In our thruster a ring magnet turns inside a closed can and drags the propeller's magnets round through the wall. Design what joins this ring to the motor's shaft.

Datum: the front face of the open motor housing, forward positive. The shaft is 8 mm across, ends at +8 and has two flats at right angles from 0 to +8. The ring is 30 mm outside, 20 inside, and lies from +12 to +42. Its 12 poles' field must close behind them. A bearing of 8 x 16 x 5 mm steadies the front end, from +43 to +48. The can's bore is 31 mm, and the space behind is free back to -20.

Torque is 1.8 N m at 1,800 rpm, 3.6 at peak. It runs dry and sealed. The fitter must lock it to the shaft before the can goes on. Six per vehicle, 72 a year.

The material follows from the magnets: stainless 430 is magnetic, so the solid core behind the ring carries its field, and it needs no plating in a dry can. Everything is concentric, so it is one turned piece, 58 mm long.

From the motor's end: a 20 mm sleeve with an 8 mm bore that runs 2 mm past the shaft's end, then a 24 mm collar, 3 mm thick, that sets the ring's place. The seat is 19.9 mm, which leaves 0.05 mm all round for adhesive. In front comes a 10 mm shoulder and a journal of 8.008 mm for a light press in the bearing.

Two M4 set screws at right angles bear on the shaft's flats. They sit at +4, just ahead of the housing's face, where a hex key reaches them while the can is off. The sleeve's 6 mm wall gives each of them a full thread.

The part in build123d (millimetres):

```python
"""Magnet carrier. z points forward, and the motor housing's front face, the brief's datum, lies at z = 170."""

import math
from collections import namedtuple
from build123d import *

HOUSING_END = 170
MAGNETS = (182, 212)
PITCH = {2.5: 0.45, 3: 0.5, 4: 0.7, 5: 0.8, 6: 1, 8: 1.25, 10: 1}
Drilled = namedtuple("Drilled", "at along d depth thread sink reamed", defaults=(0, 0, False))  # thread: its length; sink: countersink's diameter


def outline(corners, plane=Plane.XY):
    """A face through corners (u, v) or (u, v, radius)."""
    spots, arcs, ends = [Vector(*c[:2]) for c in corners], [], []
    for k, (corner, here) in enumerate(zip(corners, spots)):
        back, on = (spots[k - 1] - here).normalized(), (spots[(k + 1) % len(spots)] - here).normalized()
        radius, half = corner[2] if len(corner) > 2 else 0, math.radians(back.get_angle(on)) / 2
        reach = radius / math.tan(half)
        ends.append((here + back * reach, here + on * reach))
        arcs.append([Edge.make_three_point_arc(ends[k][0], here + (back + on).normalized() * (radius / math.sin(half) - radius), ends[k][1])] if radius else [])
    face = Face(Wire([edge for k in range(len(spots)) for edge in (Edge.make_line(ends[k - 1][1], ends[k][0]), *arcs[k])]))
    return plane * (face if face.normal_at().Z > 0 else -face)


def section(corners):
    """The half section (radius, z) of a round piece, for revolving about z."""
    return outline(corners, Plane.XZ)


def aim(at, along):
    """The place of a screw at `at` whose shank points along."""
    return Location(Plane(at, z_dir=-Vector(along)))


def drill(holes):
    """Cuts drilled, tapped and countersunk holes, each ending in the drill's point."""
    for hole in holes:
        r = hole.d / 2
        core = r - PITCH[hole.d] / 2 if hole.thread else r - 0.1 * hole.reamed
        mouth = [(hole.sink / 2, 0), (r, r - hole.sink / 2)] if hole.sink else [(r, 0)]
        sized = hole.thread or hole.depth - 1
        step = [(r, -sized), (core, -sized)] if core < r else []
        add(aim(hole.at, hole.along) * Solid.revolve(section([(0, 0), *mouth, *step, (core, -hole.depth), (0, -hole.depth - 0.6 * core)]), 360, Axis.Z),
            mode=Mode.SUBTRACT)


PILOT_Z = MAGNETS[1] + 1
CARRIER_START, SHAFT_END, GRUB_Z = HOUSING_END - 10, HOUSING_END + 8, HOUSING_END + 4  # a key reaches the set screws in front of the open housing
CARRIER_SECTION = [(4.4, CARRIER_START), (9.5, CARRIER_START), (10, CARRIER_START + 0.5), (10, MAGNETS[0] - 3), (12, MAGNETS[0] - 3), (12, MAGNETS[0]),
                   (9.95, MAGNETS[0]), (9.95, MAGNETS[1] - 0.5), (9.45, MAGNETS[1]),
                   (5, MAGNETS[1]), (5, PILOT_Z), (4.004, PILOT_Z), (4.004, PILOT_Z + 4.6), (3.6, PILOT_Z + 5), (0, PILOT_Z + 5), (0, SHAFT_END + 2),
                   (4, SHAFT_END + 2), (4, CARRIER_START + 0.4)]
CARRIER_HOLES = [Drilled((x * 10, y * 10, GRUB_Z), (-x, -y, 0), 4, 9, 7.5) for x, y in ((1, 0), (0, 1))]

with BuildPart() as carrier:
    revolve(section(CARRIER_SECTION))
    drill(CARRIER_HOLES)

result = carrier.part
```
